Needed: the gear that turns a palm-sized drone's rotor shaft, driven from the side. Datum: rotor axis, z above the craft's floor, mm.

- Pinion: PA6, 9 teeth, module 0.4, 20°, greased. Its axis crosses the rotor's at z = 6.8, and it spans radius 4.5 to 6.9.
- Ratio: 25 to 9.
- Shaft: a knurled seat 1.6 across, z = 5.98 to 7.88, above a flange 2.4 across. The part goes on from above, over a journal 1.47 across.
- Upper bush: 2.5 across, lower face z = 8.2. The rotor's lift, about 0.3 N, has to reach it through this part with 0.02 of play.
- Lower bush: in a boss 4.25 across, top z = 5.4.
- Housing: floor z = 3.35, wall radius 5.86.
- Torque 4 mN m for a moment; up to 23,400 rpm.
- Small bores come out within +0.03/−0.04. 800,000 a year.

The lower bush stands where a flat gear's middle would be, so I cup the wheel over it. The teeth sit low, on a web 0.8 mm thick, and a wall rises round the boss at 2.5 mm radius to a hub 3.3 mm across. The hub's top, at z = 8.18, runs against the upper bush and carries the lift.

Acetal slides well on both the bronze and the PA6. There are 25 teeth, from 4.5 to 5.6 mm radius. At the outer end their tips are already down to 0.14 mm, so more face would only add points. The peak puts 4/5 = 0.8 N on a tooth, which is about 5 MPa at its root.

The bore is 1.55 mm, 0.05 under the knurl, and passes freely over the thinner shaft above the seat, even at its smallest, 1.51 mm. A bore of 1.57 mm could come out at 1.60 mm: the press would be gone, and the wheel could slip under the 4 mN m and drop the craft. 1.55 mm leaves a press of 0.02 to 0.09, and even 0.02 holds some 20 mN m when new. The grip still needs a test once the acetal has relaxed, and so does the hub at the smallest bore, which the knurl stretches by 6%.

The wheel is moulded and fed from below. The gate's mark lies in a dish 0.4 mm deep, so it can't rub on the housing's floor.

The part in CadQuery (millimetres):

```python
"""Crown wheel."""

import math
import cadquery as cq

ARM_Z = 6.8
MODULE = 0.4
PINION_TEETH = 9
CROWN_TEETH = 25
DEDENDUM = 1.25
CROWN_TOOTH = [(4.5, 0.22, 0.29, 0.6), (4.7, 0.32, 0.45, 0.7), (5.0, 0.28, 0.57, 0.88), (5.6, 0.14, 0.64, 1.1)]
CROWN_ADDENDUM = 0.35
CROWN_WEB = 0.8
CROWN_CUP_R = 2.5
CROWN_HUB_D = 3.3
CROWN_DISH = (3.4, 0.4)  # radius and depth: the gate's vestige lies in it, clear of the pod's floor
BUSH_D = 2.5
BUSH_L = 2
BUSH_CHAMFER = 0.1
BUSH_Z = (3.4, 8.2)
SHAFT_FLANGE = (2.4, 0.4)  # under the wheel: it takes the push and the pull of a change of propeller to the bushes
WHEEL_SEAT_D = 1.6
WHEEL_PRESS = 0.05  # on the knurled seat: the largest bore still leaves 0.02
ROTOR_PLAY = (0.18, 0.02)  # under the flange and over the wheel, which the lift holds against the upper bush
CROWN_HUB_Z = (BUSH_Z[0] + BUSH_L + ROTOR_PLAY[0] + SHAFT_FLANGE[1], BUSH_Z[1] - ROTOR_PLAY[1])


def tan(angle):
    return math.tan(math.radians(angle))


PINION_R = MODULE * PINION_TEETH / 2
CROWN_TIP = ARM_Z - PINION_R + CROWN_ADDENDUM
CROWN_ROOT = ARM_Z - PINION_R - DEDENDUM * MODULE
CROWN_Z = CROWN_ROOT - CROWN_WEB


def crown_tooth_section(r, *thickness):
    """Across a tooth at radius r, where it rolls with the pinion's involute."""
    flank = [(t / 2, z) for t, z in zip(thickness, (CROWN_TIP, (CROWN_TIP + CROWN_ROOT) / 2, CROWN_ROOT - 0.02))]
    return cq.Wire.makePolygon([cq.Vector(r, y, z) for y, z in flank] + [cq.Vector(r, -y, z) for y, z in flank[::-1]], close=True)


def make_crown_wheel():
    low, high = CROWN_HUB_Z
    bore, rim = (WHEEL_SEAT_D - WHEEL_PRESS) / 2, CROWN_TOOTH[-1][0] + 0.02
    (dish, deep), wall = CROWN_DISH, CROWN_CUP_R + CROWN_WEB
    haunch = dish + deep + CROWN_WEB * tan(45 / 2) - wall  # keeps the web's thickness over the dish's slope
    tooth = cq.Solid.makeLoft([crown_tooth_section(*row) for row in CROWN_TOOTH], True)
    teeth = cq.Workplane("XY").polarArray(0, 0, 360, CROWN_TEETH).eachpoint(lambda loc: tooth.moved(loc))
    return (
        cq.Workplane("XZ")
        .polyline([(CROWN_CUP_R, CROWN_Z + deep), (dish, CROWN_Z + deep), (dish + deep, CROWN_Z), (rim, CROWN_Z), (rim, CROWN_ROOT), (wall + haunch, CROWN_ROOT),
                   (wall, CROWN_ROOT + haunch), (wall - 0.05, low + CROWN_WEB), (CROWN_HUB_D / 2, low + CROWN_WEB), (CROWN_HUB_D / 2 - 0.05, high - 0.3),
                   (BUSH_D / 2 - BUSH_CHAMFER, high), (bore, high), (bore, low + 0.3), (bore + 0.15, low), (CROWN_CUP_R - 0.05, low)])
        .close()
        .revolve(360, (0, 0, 0), (0, 1, 0))
        .union(teeth)
    )


result = make_crown_wheel()
```
